On a forklift mast, a leaf chain ends in an M16 threaded anchor that must be held to the fixed mast and stay adjustable by its nuts. The anchor stands upright, its axis 39 mm in front of a 20 mm thick cross tie, and pulls upward with 14 kN; the tie has two 13.5 mm holes, one 32 mm above the other, for M12 bolts from behind. The part must be replaceable on site without welding. Yearly need: 120.

Because the holder must be removable, it is a bolted block and not a welded lug. A piece of S355 bar, 59 x 36 x 60 mm, is sawn, drilled and tapped; no other shaping is needed.

The chain pulls 39 mm off the tie, which gives 14 x 39 = 546 N m. This presses the block's top edge against the tie and pulls at the lower bolt. The 60 mm height puts that bolt 46 mm below the top edge, so it sees about 11 kN, little for an M12 of class 10.9. The threads are 23 mm deep.

The anchor passes through a plain 17.5 mm hole with a nut above and one below. Beyond the hole's axis the block runs on for 20 mm, so the nuts bear all round.

CAD program (build123d, mm):

```python
"""Anchor block."""

from build123d import *

PITCH = {3: 0.5, 4: 0.7, 5: 0.8, 6: 1, 8: 1.25, 10: 1.5, 12: 1.75, 16: 2, 20: 2.5, 24: 3}
CLEAR = {3: 3.4, 4: 4.5, 5: 5.5, 6: 6.6, 8: 9, 10: 11, 12: 13.5, 16: 17.5}


def grid(us, vs):
    return [(u, v) for u in us for v in vs]


def pair(half, centre=0):
    return (centre - half, centre + half)


HEAVY = 20
RAIL_X = -780
RAIL_W = 180
STAGE_SHIFT = 24
INNER_X = RAIL_X - 2 * STAGE_SHIFT
INNER_BACK = INNER_X + RAIL_W / 2
MID_TIE = (1970, 110, -515)
SHEAVE_R = 61
LUG_W = 36
LUG_HOLE = 22
SHEAVE_X = INNER_BACK + HEAVY + LUG_HOLE + SHEAVE_R
ANCHOR_T = 60
ANCHOR_BOLTS = pair(16)


def slab(corners, thick, plane=Plane.XY, mode=Mode.ADD):
    """Extrudes an outline of (u, v) or (u, v, corner radius) from the plane."""
    with BuildSketch() as sketch:
        Polygon(*[c[:2] for c in corners], align=None)
        for u, v, r in (c for c in corners if len(c) == 3 and c[2]):
            fillet(sketch.vertices().sort_by_distance((u, v, 0))[0], r)
    extrude(plane * sketch.sketch, amount=thick, dir=plane.z_dir, mode=mode)


def rect(u0, u1, v0, v1, r=0):
    return [(u0, v0, r), (u1, v0, r), (u1, v1, r), (u0, v1, r)]


def block(x0, x1, y0, y1, z0, z1, r=0, mode=Mode.ADD):
    slab(rect(x0, x1, y0, y1, r), z1 - z0, Plane.XY.offset(z0), mode)


def boss(d, z0, z1, at=((0, 0),), plane=Plane.XY, mode=Mode.ADD):
    with BuildSketch(plane.offset(z0)) as sketch:
        with Locations(*at):
            Circle(d / 2)
    extrude(sketch.sketch, amount=z1 - z0, dir=plane.z_dir, mode=mode)


def holes(at, d, z0, z1, plane=Plane.XY):
    boss(d, z0, z1, at, plane, Mode.SUBTRACT)


def turned(profile, plane=Plane.XY, mode=Mode.ADD):
    """Revolves (radius, z) about the plane's normal."""
    with BuildSketch(Plane(plane.origin, plane.x_dir, -plane.y_dir)) as sketch:
        Polygon(*profile, align=None)
    revolve(sketch.sketch, Axis(plane.origin, plane.z_dir), mode=mode)


def drill_depth(d, depth):
    return depth + 3 * PITCH[d]


def tapped(at, d, depth, plane):
    """Blind threads under the plane, with the tap drill's hole and point below them."""
    core, deep = (d - PITCH[d]) / 2, drill_depth(d, depth)
    for u, v in at:
        turned([(0, 0), (d / 2, 0), (d / 2, -depth), (core, -depth), (core, -deep), (0, -deep - 0.6 * core)], plane.shift_origin(plane.from_local_coords((u, v, 0))), Mode.SUBTRACT)


ANCHOR_L = MID_TIE[2] - HEAVY - SHEAVE_X - SHEAVE_R

with BuildPart() as anchor:
    block(-20, ANCHOR_L, *pair(LUG_W / 2), 0, ANCHOR_T)
    holes([(0, 0)], CLEAR[16], 0, ANCHOR_T)
    tapped(grid([0], [ANCHOR_T / 2 + v for v in ANCHOR_BOLTS]), 12, 23, Plane.YZ.offset(ANCHOR_L))

result = anchor.part
```
